In a robot's wrist a small servo motor drives a flat reducer on the same axis. Their bolt patterns don't match. This part joins them, and is itself clamped between the wrist body and the reducer.

From the motor's face, on its axis: the motor has a 30 mm pilot, 2.5 mm high, and four M3 threads on a 46 mm circle at 45°, in a flange 6 mm thick. The reducer's case is a ring, 62 mm outside and 42.6 mm inside. Its input hub, 15 mm across, stands 3 mm out of its back toward the motor. Eight M3 screws on a 56 mm circle, the first at 22.5°, pass through reducer and adapter into the wrist body. A cap with a 62 mm bore slides over reducer and adapter and lines them up.

Tool loads put up to 15 Nm of bending through the joint. 300 a year.

The part has to centre the motor from the cap's bore, so its rim and its 30 mm bore must run true to each other. It is turned from 6061 with both cut in one chucking, then drilled. The rim is 0.04 mm under 62 mm, to slide.

Thickness follows from what meets in the middle: 2.5 mm of motor pilot, 3 mm of reducer hub and 0.5 mm between them make 6 mm.

The reducer's ring covers the motor screws, so their heads are sunk 3.2 mm in 6 mm counterbores. That leaves 2.8 mm under each head, and an M3 x 8 then reaches 5.2 mm into the motor.

The eight through holes are 3.4 mm, with 1.3 mm of metal to the rim. Bending adds 4 × 15,000 / (8 × 56) = 134 N to the worst screw, which is small against its preload.

The model, in CadQuery:

```python
"""J6 adapter."""

import cadquery as cq

LEAD_IN, PLAY = 0.5, 0.04  # chamfer of pilots and bores; what a pilot is under its bore
CLEARANCE = {3: 3.4}
COUNTERBORE = {3: 6}

WRIST_MOTOR_PILOT = 30
WRIST_MOTOR_PCD = 46
FLAT_D = 62
FLAT_PCD = 56
FLAT_SCREWS = 8
ADAPTER_THICK = 6


def shaft(d, play=PLAY):
    """The radius of a pilot or shaft that slides into a bore of that size."""
    return (d - play) / 2


adapter = (
    cq.Workplane("XY")
    .circle(shaft(FLAT_D))
    .circle(WRIST_MOTOR_PILOT / 2)
    .extrude(ADAPTER_THICK)
    .edges("%CIRCLE")
    .edges(cq.selectors.RadiusNthSelector(0))
    .chamfer(LEAD_IN)
    .edges("%CIRCLE")
    .edges(cq.selectors.RadiusNthSelector(-1))
    .chamfer(0.3)
)

adapter = (
    adapter.faces(">Z")
    .workplane(origin=(0, 0, ADAPTER_THICK))
    .polarArray(FLAT_PCD / 2, 180 / FLAT_SCREWS, 360, FLAT_SCREWS)
    .hole(CLEARANCE[3])
    .faces(">Z")
    .workplane(origin=(0, 0, ADAPTER_THICK))
    .polarArray(WRIST_MOTOR_PCD / 2, 45, 360, 4)
    .cboreHole(CLEARANCE[3], COUNTERBORE[3], 3.2)
)

result = adapter
```
